Four motors, the electronics and the battery of a 1 kg indoor quadcopter all hang on this flat piece. From its centre, the motors stand at 78 mm both ways, each with four M3 screws on a 16 mm circle; a 19 mm circle should fit too, and the screw in the end of each motor's shaft must stay in reach from below. Moulded pads cover the ends in recesses 4 mm deep, with room for a 30.8 mm disc and a 13.8 mm wide arm. M3 screws also pass at four points 37 mm out on the two main axes, on a 30.5 mm square for the boards, and on an 86 x 41 mm rectangle for the battery posts. Thin light leads must get from top to underside near the boards. Each motor pulls up with 13 N. Cost matters more than the last bit of stiffness, at 2,000 a year.

A flat piece with many holes and a modest volume suits routing from sheet, in one set-up and without a tool to pay for. Phenolic laminate is cheap and stiff enough. Its 4 mm thickness fills the pads' recesses.

Arms 13 mm wide run from a 90 mm disc to 30 mm ends, which leaves 0.4 mm of play in the pads. With the motor 110.3 mm out, the arm is loaded 65.3 mm beyond the disc's edge: 13 x 65.3 / (13 x 4² / 6) = 24 MPa, moderate for this laminate.

The motor holes are short slots that cover both the 16 and the 19 mm circle, round an 8 mm hole that leaves the shaft's screw in reach. The battery posts fall just outside the disc, so each gets a 10 mm round ear. Four 10 mm holes, 36 mm out in line with the arms, pass the leads. The disc has no slots for the battery's straps: these are 20 mm wide and run round its tray, at the foot of the posts, so a pair of 16 x 3 mm slots here would be of no use and only add routing. Corners between arms and disc have R2. Tumbling takes off the edges that would chafe wires.

The part in CadQuery (millimetres):

```python
"""Centre cross. z = 0 is its underside."""

from math import hypot, sqrt
import cadquery as cq

M3_CLEAR = 3.4
PLATE_T = 4
STAY_SCREW_R = 37
MOTOR_XY = 78
MOTOR_R = MOTOR_XY * sqrt(2)
ARM_AZ = [45 + 90 * k for k in range(4)]
DISC_D = 90
ARM_W = 13
ARM_PAD_D = 30
EAR_D = 10
CROSS_FILLET = 2
WIRE_HOLE_R = 36
WIRE_HOLE_D = 10
MOTOR_BOLT_R = 8  # 16 mm motor pattern
MOTOR_SLOT_R = 9.5  # 19 mm motor pattern
SHAFT_CLEAR = 8
STACK_PITCH = 30.5  # 30.5 mm flight stack pattern
POST_PITCH = (86, 41)

STACK_AT = [(x * STACK_PITCH / 2, y * STACK_PITCH / 2) for x in (-1, 1) for y in (-1, 1)]
POST_AT = [(x * POST_PITCH[0] / 2, y * POST_PITCH[1] / 2) for x in (-1, 1) for y in (-1, 1)]


def is_corner(edge):
    c = edge.Center()
    r = hypot(c.x, c.y)
    return r < MOTOR_R and abs(c.y) > 1 and (abs(r - DISC_D / 2) < 0.01 or r > DISC_D)


def cross_blank():
    blank = (
        cq.Workplane("XY")
        .circle(DISC_D / 2)
        .extrude(PLATE_T)
        .pushPoints(POST_AT)
        .circle(EAR_D / 2)
        .extrude(PLATE_T)
    )
    # each bar makes two opposite arms
    bar = cq.Workplane("XY").box(2 * MOTOR_R, ARM_W, PLATE_T, centered=(True, True, False))
    for a in ARM_AZ[:2]:
        blank = blank.union(bar.rotate((0, 0, 0), (0, 0, 1), a))
    pads = (
        cq.Workplane("XY")
        .polarArray(MOTOR_R, ARM_AZ[0], 360, 4)
        .circle(ARM_PAD_D / 2)
        .extrude(PLATE_T)
    )
    return blank.union(pads).edges("|Z").filter(is_corner).fillet(CROSS_FILLET)


cross = (
    cross_blank()
    .polarArray(MOTOR_R, ARM_AZ[0], 360, 4)
    .circle(SHAFT_CLEAR / 2)
    .cutBlind(PLATE_T)
    .polarArray(WIRE_HOLE_R, ARM_AZ[0], 360, 4)
    .circle(WIRE_HOLE_D / 2)
    .cutBlind(PLATE_T)
    .polarArray(STAY_SCREW_R, 0, 360, 4)
    .circle(M3_CLEAR / 2)
    .cutBlind(PLATE_T)
    .pushPoints(POST_AT + STACK_AT)
    .circle(M3_CLEAR / 2)
    .cutBlind(PLATE_T)
)

motor_slots = (
    cq.Workplane("XY")
    .polarArray((MOTOR_BOLT_R + MOTOR_SLOT_R) / 2, 0, 360, 4)
    .slot2D(MOTOR_SLOT_R - MOTOR_BOLT_R + M3_CLEAR, M3_CLEAR)
    .extrude(PLATE_T)
)
for x in (-MOTOR_XY, MOTOR_XY):
    for y in (-MOTOR_XY, MOTOR_XY):
        cross = cross.cut(motor_slots.translate((x, y, 0)))

result = cross
```
